A cart wheel is driven through three planet gears on fixed pins. They turn an internally toothed ring, which turns the wheel's aluminium drum. Design the ring.

- Planets: 36 teeth, module 0.8, pressure angle 20°, hardened. Their centres lie on a radius of 21.6 mm.
- Datum: the shoulder in the drum that the ring rests on. The planets' teeth run from 0.3 to 9.9 mm above it, and the drum's lid closes at 11 mm.
- The drum's bore is 81.00 mm; at the shoulder it narrows to 75.
- Torque on the drum: 6 N m steady, 15 at peak, in both directions.
- The drum warms from 20 to 60 °C, and the ring must not slip in it.
- The teeth run in grease, behind seals.
- Make 20 a year.

The planets fix the teeth: 2 x 21.6 / 0.8 + 36 = 90, on a pitch radius of 36 mm. At peak the ring takes 15 / 0.036 = 417 N, shared by three planets. That is 139 N on a face of 9.6 mm, light enough for C45 without hardening, and so without distortion.

The blank is turned from hollow bar. The teeth run straight through the full 11 mm, so a broach can cut them in one pass.

The outside is 81.07 mm, a press fit of 0.07. At 60 °C the drum outgrows the steel by 81 x 11.5e-6 x 40 = 0.04 mm, more than half of that. So the outside is knurled, and holds by bite rather than by pressure alone. Behind the tooth roots 3.5 mm of steel remain. A 0.6 mm chamfer leads the ring into the drum.

The part in FreeCAD (millimetres):

```python
"""Ring gear. The drum's shoulder lies at z = 40, and its lid closes at z = 51."""

import math
import FreeCAD as App
import Part
from FreeCAD import Vector

MODULE, PRESSURE_ANGLE, BACKLASH = 0.8, 20, 0.05  # all gears
RING_TEETH = 90
GEAR_IN = 40
GEAR_OUT = 51
RING_SEAT = 81


def gear_sketch(teeth, z):
    """The room that a ring gear with involute teeth leaves open, one gap centred on +x."""
    pitch = MODULE * teeth / 2
    base = pitch * math.cos(math.radians(PRESSURE_ANGLE))
    root, tip = pitch - MODULE, pitch + 1.25 * MODULE

    def roll(r):
        a = math.acos(base / r)
        return math.tan(a) - a

    def half(r):
        return (math.pi * MODULE / 2 + BACKLASH) / (2 * pitch) + roll(pitch) - roll(r)

    def at(r, side, k):
        a = 2 * math.pi * k / teeth + side * half(r)
        return Vector(r * math.cos(a), r * math.sin(a), z)

    edges = []
    for k in range(teeth):
        edges += [
            Part.Arc(at(root, -1, k), at(pitch, -1, k), at(tip, -1, k)).toShape(),
            Part.LineSegment(at(tip, -1, k), at(tip, 1, k)).toShape(),
            Part.Arc(at(tip, 1, k), at(pitch, 1, k), at(root, 1, k)).toShape(),
            Part.LineSegment(at(root, 1, k), at(root, -1, (k + 1) % teeth)).toShape(),
        ]
    return Part.Face(Part.Wire(edges))


RING_FIT = RING_SEAT + 0.07

# the teeth are broached; the knurl on the outside is drawn plain
gear = Part.makeCylinder(RING_FIT / 2, GEAR_OUT - GEAR_IN, Vector(0, 0, GEAR_IN))
gear = gear.makeChamfer(0.6, [e for e in gear.Edges if e.BoundBox.ZMax < GEAR_IN + 0.1])
gear = gear.makeChamfer(0.3, [e for e in gear.Edges if e.BoundBox.ZMin > GEAR_OUT - 0.1])
gear = gear.cut(gear_sketch(RING_TEETH, GEAR_IN).extrude(Vector(0, 0, GEAR_OUT - GEAR_IN)))

result = gear
Part.show(result)
```
